- Joins a robot joint's reducer to the next link, and turns with it.
- Datum: the reducer's output face; plus is toward the link.
- Reducer: 85 mm across, entering 2 mm, with sixteen M4 threads on a 77 mm circle.
- Motor shaft's front bearing: 42 mm outside, +1 to +8 mm, with a wave spring 1.4 mm high behind it.
- Link: a lip with a 103 mm bore, +0.85 to +12.35 mm. Ten radial M4 screws at +7.75 mm, the first 18° from a 3 mm pin at +3.05 mm.
- Cable tube: 22.04 mm across, on the axis, its stop collar at +18 mm.
- Torque: 150 N m at peak, and as much tilting.
- 9,000 a year; three sit in each arm, so weight counts.

Reducer, bearing, link and cable tube must share one axis, so the piece is turned, from 6061-T6 for low weight.

A recess of 85.015 mm centres on the reducer, and a 42.015 mm seat holds the bearing. The seat ends at +9.4 mm, which leaves the spring its 1.4 mm. On the outside a 102.91 mm spigot fits the lip with 0.09 mm of play, and a 107 mm collar stops it.

Sixteen screws go through to the reducer. At 150 N m each carries 150 / (16 × 0.0385) = 243 N. Their heads are sunk just below the end face. The ten radial threads are about 8.5 mm deep and stop short of those counterbores. Tilting loads the worst radial screw with about 580 N.

Between the bearing seat and the end face only 3.5 mm would grip the cable tube. A 32 mm hub lengthens that to 8.6 mm, so the press fit holds the tube straight.

CAD program (build123d, mm):

```python
"""Large output flange. The reducer's output face, the brief's datum, lies at z = -54; the brief's plus is -z here."""

import math
from build123d import *

CLEAR = {2.5: 2.9, 3: 3.4, 4: 4.5, 5: 5.5, 6: 6.6, 8: 9}
COUNTERBORE = {3: 6, 4: 8, 6: 11, 8: 15}
PRESS = 0.02
CLOSE = 0.015
STAR = 1.5
PIN_HEAD_T = 2.3
BOARD = 1.6
DISC = 0.8
ENCODER_GAP = 0.5
KEY_D = 3
KEY_LEN = 6
KEY_SET = 2.2


class Joint:
    """Origin: where the port's axis (+x) crosses the joint's. The output looks to -z, the cap to +z. Heights follow from the stack."""

    def __init_subclass__(s):
        s.skirt = s.gap - s.low
        s.floor = s.web_z + s.web
        s.gear_thread = s.web + 3
        s.stack_z = s.web_z + s.coil + 1.5
        s.roof = s.stack_z + s.stack + s.coil + 1.5
        s.deck = s.roof + 3.5
        s.boss_z = s.roof + s.rear[2] + 1.3
        s.front_z = s.spline_z - 1 - s.front[2]
        s.clip_z = s.boss_z + 0.5
        s.star_z = s.clip_z + s.clip + s.washer
        s.wave_z = s.star_z + STAR + s.washer
        s.clip2_z = s.wave_z + s.wave
        s.shaft_top = s.clip2_z + s.clip + 3
        s.shaft_end, s.disc_bore = s.shaft_top - DISC, s.rear[0] - 0.1
        s.ring_z, s.ring_bore = s.shaft_top + ENCODER_GAP, s.tube_d - 1
        s.pin_z = s.star_z - 0.5 - PIN_HEAD_T
        s.solenoid_z = s.star_z + 3.5
        s.board_z = s.shaft_top + 4
        s.cap_seat = s.board_z + BOARD + s.standoff
        s.tie_x, s.tie_z = s.sleeve + 2.5, s.deck - 5.5


class Large(Joint):
    """Base, shoulder and elbow."""
    name, flanged = "Large", False
    r, neck, inside = 58, 57, 54.5  # radii of the barrel, the port and the room under the cap
    low, port, gap, pale = 66.35, 69.5, 9.2, 3.2  # to the neighbour's shoulder, to the port's own; the seam, and its pale share
    rim, slant = 38, 22.5  # plane on which the cap sits
    top, taper, round_tall, round_short = 69, 4, 14, 2.5  # cap
    lip_d, lip_len, spigot, play = 109, 11.5, 103, 0.09  # the port's lip over the next output flange
    port_floor = 25
    m, seam_n, seam_screw = 4, 10, 10
    gear_d, gear_pcd, gear_n, gear_screw = 110, 102, 12, 35  # strain wave reducer of size 25
    spline_d, spline_pcd, spline_n, spline_screw, race_d, hat_d = 85, 77, 16, 16, 89, 62
    spline_z, race_z, hat_z = -54, -43, -20
    web_z, web = -17, 7  # the wall that the reducer is screwed to
    motor_d, stack, coil, air_d, rotor_bore, sleeve = 80, 20, 5, 54, 42, 43.5
    front, rear, seal = (30, 42, 7), (35, 44, 5), (35, 45, 5)  # bearings 6806 and 6707, lip seal
    bore, cam_d, cam_flats, brake_flats = 25, 33, 31, 32.6  # motor shaft
    tube_d, tube_bore, hub_d, hub_z = 22, 19, 32, -72  # cable tube
    clip, groove, clip_w, washer, washer_d, wave = 1.5, 33, 3.9, 1.5, 45, 1.4  # brake stack
    star_r, lug_r, lug_root, pin_r, brake_angle = 22, 25, 7, 46, 90
    # The brake's wave spring: thickness and waves, force, free height. Bronze on phosphated steel under a film of MoS2 paste has a friction of 0.12,
    # so the star slips at 1.44 N m, 145 at the joint.
    clutch, clutch_newtons, clutch_free = (0.6, 4), 300, 2.1
    disc_d, ring_d = 54, 34  # encoders
    post_r, posts = 47, (45, 135, -135, -45)  # the cap's screws
    board_r, eye, standoff, bus_d = 51, 16, 20, 4.2
    rated, peak = 108, 150
    peak_amps = 15.6  # at 0.136 N m an ampere, through a gear that passes on 70%


class Small(Joint):
    """The three wrists."""
    name, flanged = "Small", False
    r, neck, inside = 38.5, 37.5, 35.8
    low, port, gap, pale = 46.5, 48.15, 7, 2.7
    rim, slant = 27, 21
    top, taper, round_tall, round_short = 58, 1.5, 13, 10
    lip_d, lip_len, spigot, play = 70, 9, 63, 0.07
    port_floor = 22.5
    m, seam_n, seam_screw = 3, 8, 10
    gear_d, gear_pcd, gear_n, gear_screw = 70, 64, 8, 25  # strain wave reducer of size 14
    spline_d, spline_pcd, spline_n, spline_screw, race_d, hat_d = 50, 44, 8, 12, 54, 35.6
    spline_z, race_z, hat_z = -37, -30, -13.5
    web_z, web = -11.5, 6
    motor_d, stack, coil, air_d, rotor_bore, sleeve = 50, 14, 4, 35, 26, 28
    front, rear, seal = (17, 26, 5), (20, 27, 4), (20, 28, 4)  # bearings 6803 and 6704, lip seal
    bore, cam_d, cam_flats, brake_flats = 14, 19, 17.6, 18.4
    tube_d, tube_bore, hub_d, hub_z = 13, 10, 20, -50
    clip, groove, clip_w, washer, washer_d, wave = 1.2, 19, 2.6, 1, 28, 0.9
    star_r, lug_r, lug_root, pin_r, brake_angle = 14, 16, 6, 29, 116
    clutch, clutch_newtons, clutch_free = (0.35, 3), 70, 1.5  # the star slips at 0.2 N m, 20 at the joint
    disc_d, ring_d = 36, 22
    post_r, posts = 30, (52, 180, -52)
    board_r, eye, standoff, bus_d = 34, 10, 12, 2.4
    rated, peak = 11, 28  # the reducer's limits; with 5 kg in all on the flange, the first wrist holds 10.5 N m at most
    peak_amps = 4.4  # at 0.095 N m an ampere, through a gear that passes on 66%


class Root(Small):
    """The forearm's seam at the elbow, which bears the elbow's torque in bending."""
    seam_n = 2 * Small.seam_n  # the clocking pin takes one of these places


UNDER = (Align.CENTER, Align.CENTER, Align.MAX)
CUT = Mode.SUBTRACT
ALONG_X = Rot(0, 90, 0)


def sin(angle):
    return math.sin(math.radians(angle))


def cos(angle):
    return math.cos(math.radians(angle))


def around(r, angle, z=0):
    return (r * cos(angle), r * sin(angle), z)


def spaced(n, between=False):
    """n angles all round; between: half a step on."""
    return [360 / n * (k + between / 2) for k in range(n)]


def radial(r, angle, z):
    """A place on a cylinder whose z looks outward."""
    return Rot(0, 0, angle) * Pos(r, 0, z) * ALONG_X


def section(points):
    """Half section of a turned piece from (radius, z); a third number chamfers that corner, or rounds it if negative."""
    with BuildSketch() as sketch:
        Polygon(*[p[:2] for p in points], align=None)
        for r, z, size in [p for p in points if len(p) == 3]:
            (chamfer if size > 0 else fillet)(sketch.vertices().sort_by_distance((r, z))[0], abs(size))
    return Plane.XZ * sketch.face()


def drill(places, d, depth):
    """Holes along -z of each place, in the piece that is being built."""
    with Locations(*places):
        Cylinder(d / 2, depth, align=UNDER, mode=CUT)


def seam_angles(s):
    """Where the screws stand, from the clocking pin."""
    return spaced(s.seam_n)[1:] if s is Root else spaced(s.seam_n, True)


def pierce_spigot(s, z):
    """Tapped radial holes and the clocking pin's, for a lip whose shoulder lies at z."""
    drill([radial(s.lip_d / 2, a, z + s.gap / 2) for a in seam_angles(s)], s.m, s.seam_screw + 1.5)
    drill([radial(s.spigot / 2, 0, z + s.lip_len - KEY_SET)], KEY_D - PRESS, KEY_LEN / 2 + 0.6)


def output_flange_corners(s):
    face, collar, seat = -s.low - 0.5, s.lip_len - s.low, s.front_z - s.wave
    return [(s.tube_d / 2, s.hub_z, 0.4), (s.hub_d / 2, s.hub_z, 0.5), (s.hub_d / 2, face), ((s.spigot - s.play) / 2, face, 0.6), ((s.spigot - s.play) / 2, collar),
            (s.lip_d / 2 - 1, collar), (s.lip_d / 2 - 1, s.spline_z + 2, 0.3), ((s.spline_d + CLOSE) / 2, s.spline_z + 2, 0.4), ((s.spline_d + CLOSE) / 2, s.spline_z),
            ((s.front[1] + CLOSE) / 2, s.spline_z, 0.5), ((s.front[1] + CLOSE) / 2, seat), (s.tube_d / 2, seat)]


def spline_screw_seat(s):
    return -s.low - 0.3 + s.m


s = Large

with BuildPart() as piece:
    revolve(section(output_flange_corners(s)), Axis.Z)
    drill([around(s.spline_pcd / 2, a, s.spline_z) for a in spaced(s.spline_n)], CLEAR[s.m], 15)
    drill([around(s.spline_pcd / 2, a, spline_screw_seat(s)) for a in spaced(s.spline_n)], COUNTERBORE[s.m], 6)
    pierce_spigot(s, -s.low)

result = piece.part
```
